Four of these clamp a clear plastic tube between an aluminium bulkhead and an acetal ring, inside the dry part of an underwater hull. Eight are needed a year.

Distances are from the bulkhead's face:
- Bulkhead: blind M5 threads, 10.5 mm deep, on a 90 mm circle.
- Ring: 6.2 mm through holes from 122 to 185 mm. The nut side is at 185.
- On the ring sit a washer (5.3 bore, 10 outside, 1 thick), disc springs 4.4 mm high when tightened, and an M5 lock nut 6.2 mm high.
- The springs are squeezed by 0.6 mm for 530 N.
- The clear tube's bore leaves room out to a 101 mm circle.
- The hull may cool by 12 °C. Condensation is possible.

530 N is a light load, so fit and corrosion decide. The rod is turned from stainless steel 316 bar, 207 mm long, and passivated.

The body is 6 mm, a free fit in the ring's 6.2 mm holes. At the bulkhead it steps down to a 9 mm long M5 end, and the step seats on the bulkhead's face. At the other end the 6 mm body stops 4 mm inside the ring, so the washer, with its 5.3 mm bore, can lie flat on the acetal. The M5 end then stands out 13 mm: 11.6 for washer, springs and nut, and 1.4 to spare.

A 3.8 mm relief, 2 mm wide, ends each thread. It is the weakest section, at 530 N ÷ 11.3 mm² = 47 MPa.

The body stretches only about 0.02 mm, so the springs take up nearly all the shrinkage.

CAD program (OpenSCAD, mm):

```openscad
// Front rod.

$fn = 96;

NOSE_X = -487;
NOSE_L = 165;
BAND_L = 79;
CYLINDER_L = 134;
BAY_L = 150;
BULKHEAD_COLLAR = 6;
RING_COLLAR = 14;
BAND_X = NOSE_X + NOSE_L;
BULKHEAD_X = BAND_X + BAND_L;
CYLINDER_X = BULKHEAD_X + BULKHEAD_COLLAR;
FRONT_RING_X = CYLINDER_X + CYLINDER_L;
DRY_BAY_X = FRONT_RING_X + RING_COLLAR;
MIDDLE_X = DRY_BAY_X + BAY_L;
SEAL_SPIGOT_L = 14;
FRONT_RING_NOSE = 35;
ROD_D = 6;
ROD_TAP = 5;
ROD_STUD = 9;
ROD_UNDER = 4;
ROD_OVER = 13;
ROD_RELIEF = [3.8, 2];  // root diameter, width
ROD_CHAMFER = 0.6;
DRY_FACE_X = MIDDLE_X - SEAL_SPIGOT_L;
FRONT_ROD_SPAN = DRY_FACE_X - FRONT_RING_X + FRONT_RING_NOSE;


module tie_rod(span) {
    m = ROD_TAP / 2;
    r = ROD_D / 2;
    root = ROD_RELIEF[0] / 2;
    relief = ROD_RELIEF[1];
    c = ROD_CHAMFER;
    shoulder = span - ROD_UNDER;
    top = span + ROD_OVER;

    rotate_extrude()
        polygon([
            // lower stud and its relief
            [0, -ROD_STUD],
            [m - c, -ROD_STUD],
            [m, -ROD_STUD + c],
            [m, -relief],
            [root, -relief],
            [root, 0],
            // rod
            [r, 0],
            [r, shoulder],
            // upper relief and stud
            [root, shoulder],
            [root, shoulder + relief],
            [m, shoulder + relief],
            [m, top - c],
            [m - c, top],
            [0, top]
        ]);
}


tie_rod(FRONT_ROD_SPAN);
```
